A standing workbench for hand tools needs its work surface. Datum: the middle of the underside, x along the bench.

- Rests on two steel rails that run front to back, 30 mm wide and 510 mm long, centred at x = ±520.
- Each rail has screw places at y = -200, 0 and 200. 6 mm coarse-threaded screws come up through them and reach 30 mm above the rail. They can float 2.4 mm each way.
- Carries 300 kg spread out, with at most 2 mm of sag.
- Must not nick edge tools, and can be resurfaced after years of use.
- At least 1,000 x 500 mm, in a bay of 1,350 x 700 mm.
- Heated rooms at 40 to 60 % humidity.
- 1,000 a year.

Solid beech spares edge tools and can be planed again. Finger-jointed staves are glued up oversize with the grain along the bench; the panel is then planed, drilled, trimmed and chamfered as one piece on a router, and oiled.

At 1200 x 600 mm it fits the bay with 75 mm to spare at each end. Thickness follows from sag: over the 1040 mm span, with 2.45 N/mm and E = 11,000 MPa, 40 mm gives 1.1 mm, while 30 mm would give 2.5 mm.

The six pilots are 4.2 mm wide for the 6 mm screws. At 32 mm they are 2 mm deeper than the screws reach, so the tips don't bottom, and 8 mm of wood stays above them. A 3 mm chamfer takes the sharp edge off the upper rim. Humidity moves the outer screws by about 1.2 mm, which their float allows.

The part in FreeCAD (millimetres):

```python
"""Worktop."""

import FreeCAD as App
import Part
from FreeCAD import Vector

TOP_L = 1200
TOP_W = 600
TOP_T = 40
CHAMFER = 3
SCREW_YS = (-200, 0, 200)  # top screws along each upper rail
PILOT_D, PILOT_DEPTH = 4.2, 32
FRAME_L = 1090
LEG = 40
RAIL = 30
LONG_RAIL_L = FRAME_L - 2 * LEG
RAIL_X = (LONG_RAIL_L + RAIL) / 2

# joined boards: a glued panel of finger-jointed staves 40 wide, dressed as one; its flush glue lines are not drawn
top = Part.makeBox(TOP_L, TOP_W, TOP_T, Vector(-TOP_L / 2, -TOP_W / 2, 0))
top_edges = [e for e in top.Edges if e.BoundBox.ZMin > TOP_T - 0.01]
top = top.makeChamfer(CHAMFER, top_edges)

pilots = [
    Part.makeCylinder(PILOT_D / 2, PILOT_DEPTH, Vector(x, y, 0))
    for y in SCREW_YS
    for x in (-RAIL_X, RAIL_X)
]

result = top.cut(pilots)
Part.show(result)
```
